The base of a laser interferometer head bolts to an optical table and carries the head on a swivel bearing. Positions (x, y) run from the bearing's axis, x to the rear; heights are from the table.
- Hold a self-aligning bearing, 15 x 35 x 11 mm, with its lower face at 1.5 mm. A 19 mm flange and its screw enter it from below and swivel 1.3 degrees.
- At 10 mm height, seat two pads with 3 mm stems at (0, 21.5) and (106.5, 0), and the shoulder of an M4 stud at (24.5, 9) that pulls up with 87 N.
- At the same height, seat a block, x 86 to 100 and 42 mm wide, on two M3 x 10 screws from below at (89, ±12.5).
- Use the table's M6 holes, on a 25 mm grid, with bolts reached past a 50 mm wide plate above.
- Stay within 150 x 110 mm and 0.45 kg.
- Indoors, 15 to 30 °C; 200 a year.

The table's grid sets the outline. Bolts on a 50 mm square would lie under the plate's edge, and a 100 mm square needs more than 110 mm of width. I use 75 mm. The ears end 6 mm outside the hole centres, which leaves a 10 mm bolt head just on the flat inside the 1 mm chamfer. Between the ears the base narrows to 47 mm to save weight.

It is milled from 6061 plate and anodised. About 73 cm³ weighs 0.20 kg; in steel it would be 0.57 kg, over the limit. The R10 inside corners suit an ordinary cutter.

The bearing presses into a 34.98 mm seat, 8.5 mm deep, and rests on a 1.5 mm lip. The lip's 30 mm bore lets the 19 mm flange in and leaves it free to swivel. Pad holes are 3.5 mm deep, so each pad seats on its disc and not on its stem. The block's screw heads, 3 mm high, sit in 4.5 mm counterbores, clear of the table.

The model, in build123d:

```python
"""Base. The origin is at table height, 32.5 mm behind the bearing's axis; x runs to the rear."""

from build123d import *

CLEAR = {2: 2.4, 3: 3.4, 4: 4.5, 5: 5.5}  # clearance holes
EDGE = 1  # chamfer round the top
BREAK, SMALL_BREAK = 0.3, 0.15  # broken edges and lead-ins
BASE_T, BASE_R = 10, 10
BASE_FRONT, EAR_REAR, BASE_REAR = -51.5, 49.5, 80
EAR_Y, WAIST_Y, TAIL_Y, WAIST_L = 43.5, 23.5, 22.5, 22
TABLE_X, TABLE_PITCH, TABLE_HOLE = -1, 75, 6.5  # clearance for table holes M6 on a 25 grid
PIVOT_X = -32.5
BEARING_D = 35
SEAT_D = BEARING_D - 0.02
LIP_T, LIP_D = 1.5, 30  # shoulder under the outer ring
PITCH_X = 74
REST_AT = (PIVOT_X, 21.5)
PAD_HOLE = 3
PAD_HOLE_DEPTH = 3.5
HOLD_AT = (-8, 9)
STUD_THREAD = 4
BLOCK_SCREWS, BLOCK_SCREW_SEAT, M3_CBORE = [(56.5, -12.5), (56.5, 12.5)], 4.5, 6
DOWN = (Align.CENTER, Align.CENTER, Align.MAX)


def bore(d, depth):
    """A flat-bottomed hole down from the current places."""
    Cylinder(d / 2, depth, align=DOWN, mode=Mode.SUBTRACT)


def base_outline():
    slant = EAR_Y - WAIST_Y  # the waist's flanks lie at 45 degrees
    front, rear = TABLE_X - WAIST_L / 2, TABLE_X + WAIST_L / 2
    side = [(BASE_FRONT, EAR_Y), (front - slant, EAR_Y), (front, WAIST_Y), (rear, WAIST_Y), (rear + slant, EAR_Y),
            (EAR_REAR, EAR_Y), (EAR_REAR, TAIL_Y), (BASE_REAR, TAIL_Y)]
    with BuildSketch() as outline:
        Polygon(*[(x, -y) for x, y in side], *reversed(side), align=None)
        fillet(outline.vertices(), BASE_R)
    return outline.sketch


with BuildPart() as base:
    extrude(base_outline(), BASE_T)
    chamfer(base.edges().group_by(Axis.Z)[-1], EDGE)
    chamfer(base.edges().group_by(Axis.Z)[0], BREAK)
    with Locations((0, 0, BASE_T)):
        with Locations((TABLE_X, 0)), GridLocations(TABLE_PITCH, TABLE_PITCH, 2, 2):
            CounterSinkHole(TABLE_HOLE / 2, TABLE_HOLE / 2 + SMALL_BREAK, counter_sink_angle=90)
        with Locations((PIVOT_X, 0)):
            bore(SEAT_D, BASE_T - LIP_T)
            bore(LIP_D, BASE_T)
            Cone(SEAT_D / 2, SEAT_D / 2 + BREAK, BREAK, align=DOWN, mode=Mode.SUBTRACT)
        with Locations(REST_AT, (PITCH_X, 0)):
            bore(PAD_HOLE, PAD_HOLE_DEPTH)
        with Locations(HOLD_AT):
            bore(STUD_THREAD, BASE_T)
    with Locations(*BLOCK_SCREWS), Locations(Rot(180, 0, 0)):
        bore(CLEAR[3], BASE_T)
        bore(M3_CBORE, BLOCK_SCREW_SEAT)

result = base.part
```
